- Job: a fixed stop for a carriage on level rails in a wafer scanner. It acts only during service, when the carriage's ball nut is unscrewed and the carriage rolls freely.
- Datum: the inner face of the aluminium front plate, 8 mm thick, which carries the stop.
- The carriage's flat front face is 47 mm from the datum at home and comes to 41 mm in normal overtravel. The stop must not touch it there.
- At 38.5 mm a flag on the carriage would strike its optical sensor. The carriage must be held before that.
- A ball nut of 24 mm diameter passes alongside, its axis 23.5 mm from the stop's.
- Load: about 6 kg of carriage, pushed by hand.
- Dry cleanroom air; no flaking finish.
- 40 a year.

The carriage has to be caught between 41 and 38.5 mm from the plate, so the post stands 40 mm out. That leaves 1 mm free in normal running and 1.5 mm before the flag meets the sensor.

A plain round post, turned from 303 stainless bar, does the job. This steel cuts freely and needs no paint or plating that could flake; it is only passivated. At 10 mm diameter the post clears the passing nut by 23.5 − 12 − 5 = 6.5 mm.

The foot is an M6 stud, 8 mm long, which reaches through the plate and ends flush with its far side. A relief groove behind the thread lets the shoulder seat squarely on the plate, and so fixes the 40 mm without adjustment. Two flats at the tip, 8 mm apart, take a spanner. The end has a 0.5 mm chamfer.

CAD program (CadQuery, mm):

```python
"""Stop post. It keeps the carriage's flag off the optical sensor while the ball nut is unscrewed."""

import cadquery as cq

FRONT_T = 8
STOP_POST_D = 10
STOP_POST_FLATS = (33, 41)
MIRROR_RANGE = (-6, 156)
CROSS_Y = (55, 63)
PITCH = {2: 0.4, 2.5: 0.45, 3: 0.5, 4: 0.7, 5: 0.8, 6: 1.0}
RELIEF = {3: 1.1, 4: 1.3, 6: 1.6}  # width of the groove behind a thread


def turn(profile):
    """Revolves (diameter, z) points about z."""
    points = [(d / 2, z) for d, z in profile]
    return cq.Workplane("XZ").polyline(points).close().revolve(360, (0, 0), (0, 1))


def stud(d, length):
    """The profile of a threaded end under z = 0, from its chamfer to the relief at the shoulder."""
    root, relief = round(d - 1.5 * PITCH[d], 1), RELIEF[d]
    return [(0, -length), (root, -length), (d, (d - root) / 2 - length), (d, -relief), (root, -relief), (root, 0)]


reach, d = CROSS_Y[0] + MIRROR_RANGE[0] - 1 - FRONT_T, STOP_POST_D
post = turn([*stud(6, FRONT_T), (d, 0), (d, reach - 0.5), (d - 1, reach), (0, reach)])
flats = (
    cq.Workplane("XY")
    .workplane(offset=STOP_POST_FLATS[0])
    .pushPoints([(-d / 2, 0), (d / 2, 0)])
    .rect(2, d)
    .extrude(STOP_POST_FLATS[1] - STOP_POST_FLATS[0])
)

result = post.cut(flats)
```
